Job: the housing for a rail traverser's controls, under its deck.

Datum is the middle of the shelf's top, x along the housing. Cross channels leave 300 mm in y (±150) between z = 50 and 170. Side beams stand at x = ±450, and the deck cover's underside is at z = 234. A separate lid adds 5 mm on top, with its screws. Two tapped lugs for those screws, and an M6 protective earth stud on the floor at (-332.5, -100), are separate pieces that are welded in before coating.

Inside goes a mounting plate of 630 x 220 x 6 mm, and wiring that rises to z = 205. Two M6 screws come up through the shelf into that plate, at (-180, -20) and (112, 22). Twelve cables enter through two push-in rubber strips, each for a slot of 128 x 20 mm with a 3 mm rim around it: one at x = -80 toward -y, the other at x = 150 toward +y. They must pass below the channels. Expect grinding dust and vibration. We need 20 a year.

Space fixes most of this box. It is 274 mm wide, which leaves 13 mm to each channel, and 700 mm long. The walls are 215 mm high: 10 mm above the highest wires, and with the lid 14 mm under the deck cover.

At 20 a year a folded tray in 2 mm DC01 needs no tooling. Floor and walls come from one laser-cut blank with relieved corners, and the box is powder coated, except for a circle of 20 mm round the earth stud, where the lead's ring terminal needs bare steel.

Folding alone would let grinding dust in to the controls: it leaves each corner a notch of 4 x 4 mm, 6 mm high, and above it a 0.3 mm slit up to the rim. All four are closed from inside with polyurethane sealant, over the full 215 mm, once the box is coated, as the coating's oven would spoil it. The sealant is wiped flush with the rim and with the floor's underside, so that the lid and the box still lie flat.

The cable slots sit at z = 35. With its rim a rubber strip reaches up to z = 48, so the cables leave straight under the channels at 50. Each slot is in the long wall nearest its cables.

The floor has two 6.6 mm holes for the M6 screws. They clamp it between shelf and mounting plate, so the thin sheet carries none of the equipment's weight in bending.

The model, in OpenSCAD:

```openscad
// Traverser cabinet. Its four corners are sealed from inside, over their full height, once it is coated.

$fn = 96;

eps = 0.01;
SIDES = [1, -1];
SHEET = 2;
CLEAR_6 = 6.6;  // ISO 273, medium
CABINET = [700, 274, 215];
MOUNT_SCREWS = [[-180, -20], [112, 22]];
ENTRY_Z = 35;
ENTRY_SLOT = [128, 20];
TERMINAL_STRIPS = [[-80, -70], [150, 70]];


// A box between two values of each axis.
module block(xs, ys, zs) {
    translate([min(xs), min(ys), min(zs)])
        cube([abs(xs[1] - xs[0]), abs(ys[1] - ys[0]), abs(zs[1] - zs[0])]);
}

// A rectangle from low to high with its two lower corners rounded.
module trough(span, low, high, radius) {
    hull() {
        for (s = SIDES)
            translate([s * (span / 2 - radius), low + radius]) circle(radius);
        translate([-span / 2, high - 1]) square([span, 1]);
    }
}

// The section of a strip bent up at both ends.
module bent_section(span, height, thickness, radius) {
    difference() {
        trough(span, 0, height, radius + thickness);
        trough(span - 2 * thickness, thickness, height + 2, radius);
    }
}

// A floor on z = 0 with four walls folded up; the corners are relieved.
module folded_tray(length, width, height) {
    t = SHEET;
    bend = 2 * SHEET;

    rotate([90, 0, 0])
        linear_extrude(width - 2 * bend, center = true)
            bent_section(length, height, t, t);
    rotate([90, 0, 90])
        linear_extrude(length - 2 * bend, center = true)
            bent_section(width, height, t, t);

    for (s = SIDES) {
        block([-length / 2, length / 2], [s * width / 2, s * (width / 2 - t)], [bend + t, height]);
        block([s * length / 2, s * (length / 2 - t)],
              [t + 0.3 - width / 2, width / 2 - t - 0.3], [bend + t, height]);
    }
}

// A slot along x, cut through a long wall.
module entry_slot() {
    rotate([90, 0, 0])
        linear_extrude(SHEET + 2 * eps, center = true)
            hull()
                for (s = SIDES)
                    translate([s * (ENTRY_SLOT[0] - ENTRY_SLOT[1]) / 2, 0])
                        circle(d = ENTRY_SLOT[1]);
}


difference() {
    folded_tray(CABINET[0], CABINET[1], CABINET[2]);

    // A cable entry stands in the wall behind each terminal strip.
    for (p = TERMINAL_STRIPS)
        translate([p[0], sign(p[1]) * (CABINET[1] - SHEET) / 2, ENTRY_Z])
            entry_slot();

    for (point = MOUNT_SCREWS)
        translate([point[0], point[1], -eps])
            cylinder(d = CLEAR_6, h = SHEET + 2 * eps);
}
```
